Our five canopy doors are folded pans of 2 mm mild steel, and each door's rubber seal is glued to lips turned in round its back. The top and bottom lips have to stop short, which leaves the seal unsupported near every corner. Design the piece that fills that gap.

Measure from the door's outer corner and its outer face. The upright lip ends 22 mm along the top or bottom edge, and the level lip starts at 60 mm. Both lips have their seal face 44 mm deep and reach 22 mm in from the door's edge. The seal's flat foot lies 8 to 16 mm in from that edge. Between the lips, the door's 2 mm flange is flat from 5 to 39 mm deep. Where a door is lined, its foam starts 23 mm in from the edge.

The shut door loads the seal with 50 N a metre. The doors stand outdoors in rain. Each has four such gaps, so we need 4,000 pieces a year.

The seal needs a level seat across a 38 mm gap, and the inside of the door's flange offers a flat place to fix it. A small angle does both jobs, laser-cut and folded once from DC01.

- **Width:** 37.6 mm leaves 0.2 mm to each lip, so the seal crosses almost no break.
- **Seat:** it reaches from the flange's inner face, 2 mm in, to 22 mm, level with the lips' edges and 1 mm short of the foam. Outside the bend it is flat from 7 mm, so the seal's foot at 8 to 16 mm lies wholly on flat metal.
- **Leg:** 36 mm long, it ends 8 mm behind the door's face, 3 mm clear of the door's own bend. Its 31 mm of flat lies against the flange for spot welding.
- **Sheet:** the seal presses with only 50 × 0.038 = 1.9 N, so strength doesn't set the thickness. The doors' own 2 mm sheet serves.

The angle is symmetrical, so one piece fits all four corners. It is powder-coated with the door.

The part in FreeCAD (millimetres):

```python
"""Door corner.

The origin is the middle of the piece's width, 41 mm along the door's edge from its outer corner,
on the flange's inner face (2 mm in) and level with the lips' seal face (44 mm deep).
x runs along the edge, y out toward it, and z away from the door's outer face.
"""

import math
import FreeCAD as App
import Part
from FreeCAD import Vector

SHEET = 2  # the doors and this piece
BEND_RADIUS = {1: 1, 1.5: 1.5, 2: 3, 3: 3, 4: 4, 6: 8, 8: 10, 10: 12}  # inside radius for each thickness

DOOR_LIP = 22
LIP_SHORT = 60
LEG = 36

half = (LIP_SHORT - DOOR_LIP) / 2 - 0.2
inside = BEND_RADIUS[SHEET]
outside = inside + SHEET


def bend_point(r, angle):
    a = math.radians(angle)
    return Vector(-half, -outside + r * math.cos(a), -outside + r * math.sin(a))


# Section of the folded sheet, drawn at its left end
lip_top = Vector(-half, SHEET - DOOR_LIP, 0)
lip_bottom = Vector(-half, SHEET - DOOR_LIP, -SHEET)
leg_outside = Vector(-half, 0, -LEG)
leg_inside = Vector(-half, -SHEET, -LEG)

profile = Part.Wire([
    Part.LineSegment(lip_top, bend_point(outside, 90)).toShape(),
    Part.Arc(bend_point(outside, 90), bend_point(outside, 45), bend_point(outside, 0)).toShape(),
    Part.LineSegment(bend_point(outside, 0), leg_outside).toShape(),
    Part.LineSegment(leg_outside, leg_inside).toShape(),
    Part.LineSegment(leg_inside, bend_point(inside, 0)).toShape(),
    Part.Arc(bend_point(inside, 0), bend_point(inside, 45), bend_point(inside, 90)).toShape(),
    Part.LineSegment(bend_point(inside, 90), lip_bottom).toShape(),
    Part.LineSegment(lip_bottom, lip_top).toShape(),
])

result = Part.Face(profile).extrude(Vector(2 * half, 0, 0))
Part.show(result)
```
